A drone's camera hangs from a bridge across two rails, and this is the bridge's bottom plate. One per drone, 30 a year.

Datum is the bridge's middle, x across and y aft. Rubber mounts with M3 threads carry the plate at x = ±184, y = -97 and +65 mm. The camera hanger, 42 mm wide, bolts on below with M3 screws at x = ±12, y = ±27 mm.

Bonded on top are uprights 2 mm thick with 10 mm tabs. Two run across at y = ±18 mm, with tabs at x = ±15, ±80 and ±155. Four run lengthwise at x = ±177 and ±191 mm, with tabs at y = -132, -52 and +43. A top plate closes the cross pair, 24 mm above this one between mid-planes.

At 3 g the hanger pulls down with 44 N, off the middle by up to x = 32 and y = -62 mm, where the camera's axes cross. Rotor blades turn beyond 420 mm of width. Weight matters; dew is normal.

Material is needed only along the rails and across between them, so the plate is an H, 390 × 265 mm, routed in one piece from 2 mm phenolic laminate. One piece keeps the mounts, uprights and hanger in line without a jig for each.

The side strips are 22 mm wide and take both lengthwise uprights with the mounts between them. The cross band is 44 mm wide and widens at the middle to support the hanger's head.

With its webs and top plate, the band is the lower flange of a box. With the load 32 mm off the middle, the nearer rail takes 44 × 216 / 368 = 25.8 N, which bends that box with at most 25.8 × 184 = 4,750 N mm, or 198 N in the flange. Beside a window and a slot, 2 × 6.8 × 2 = 27 mm² is left, so the stress is about 7 MPa at most. The load's lever of 62 mm lengthwise also twists the box with 44 × 62 = 2,730 N mm at its middle, of which about half, 1,365 N mm, runs out to each rail. Round its section of 36 × 24 mm that is 1,365 / (2 × 36 × 24) = 0.8 N/mm, or 28 N across the flange, which puts about 43 N, or 4 MPa, in a slanting rib of 5 × 2 mm. That leaves room for ten triangular windows and a 22 mm hole in the middle.

The slots are 11.7 × 2.2 mm with round ends, as the cutter leaves them, and pass a 10 mm tab.

The part in CadQuery (millimetres):

```python
"""Bridge floor. The bridge's middle, the brief's datum, lies at y = -388 here; z = 0 is halfway through the plate."""

import cadquery as cq

RAIL_X = 184
M3_CLEAR = 3.4
PLY = 2
SLOT_L = 11.7
SLOT_W = 2.2
RIB = 5
WINDOW_R = 2.5
DAMPER_YS, BRIDGE_Y = (-485, -323), -388
TRUSS_NOSE = -565
TRUSS_TAIL = -300
TRUSS_X = 7
TRUSS_TABS = (-520, -440, -345)
STRIP_W = 22
GIRDER_Y = 18
GIRDER_W = 44
GIRDER_TABS = (15, 80, 155)
GIMBAL_Y = -450
DRIVE_H = 26
YOKE_BACK = 58
YOKE_D = 12
YOKE_REAR = YOKE_BACK + YOKE_D
STOP_T = 2
HANGER_W = 42
HANGER_NOSE = -422
NECK_Y = GIMBAL_Y + YOKE_REAR + STOP_T + DRIVE_H
HANGER_SCREWS = [(x, y) for x in (-12, 12) for y in (HANGER_NOSE + 7, NECK_Y - 9)]
SIDES = (-1, 1)


def both(values):
    return [s * v for v in values for s in SIDES]


def rounded(points, radius, inset=0):
    """A polygonal plate with round corners, its sides moved in by inset."""
    outline = cq.Workplane("XY").polyline(points).close()
    if inset:
        outline = outline.offset2D(-inset, "intersection")
    return outline.extrude(PLY / 2, both=True).edges("|Z").fillet(radius)


def warren(x0, x1, count, low, high):
    """The cells of a Warren truss from x0 to x1."""
    xs = [x0 + (x1 - x0) * k / (count - 1) for k in range(count)]
    nodes = [(x, high if k % 2 else low) for k, x in enumerate([x0, *xs, x1])]
    return [nodes[k : k + 3] for k in range(count)]


def slots(points, angle=0):
    """The slot for a tab at each point."""
    return cq.Workplane("XY").pushPoints(points).slot2D(SLOT_L, SLOT_W, angle).extrude(PLY / 2, both=True)


def holes(points, diameter=M3_CLEAR):
    return cq.Workplane("XY").pushPoints(points).circle(diameter / 2).extrude(PLY / 2, both=True)


out, inner, band = RAIL_X + STRIP_W / 2, RAIL_X - STRIP_W / 2, GIRDER_W / 2
half = [(HANGER_W / 2, HANGER_NOSE), (HANGER_W, BRIDGE_Y - band), (inner, BRIDGE_Y - band), (inner, TRUSS_NOSE), (out, TRUSS_NOSE), (out, TRUSS_TAIL),
        (inner, TRUSS_TAIL), (inner, BRIDGE_Y + band), (HANGER_W, BRIDGE_Y + band), (HANGER_W / 2, NECK_Y)]
floor = rounded(half + [(-x, y) for x, y in half[::-1]], 4)

# A window in each cell, which leaves ribs between them
for cell in warren(30, inner - 2, 5, BRIDGE_Y - GIRDER_Y + 2.5, BRIDGE_Y + GIRDER_Y - 2.5):
    window = rounded(cell, WINDOW_R, RIB / 2)
    floor = floor.cut(window).cut(window.mirror("YZ"))

floor = (
    floor.cut(holes([(0, BRIDGE_Y)], 22))
    .cut(holes(HANGER_SCREWS + [(x, y) for x in both([RAIL_X]) for y in DAMPER_YS]))
    .cut(slots([(x, BRIDGE_Y + y) for x in both(GIRDER_TABS) for y in both([GIRDER_Y])]))
    .cut(slots([(x + k, y) for x in both([RAIL_X]) for k in both([TRUSS_X]) for y in TRUSS_TABS], 90))
)

result = floor
```
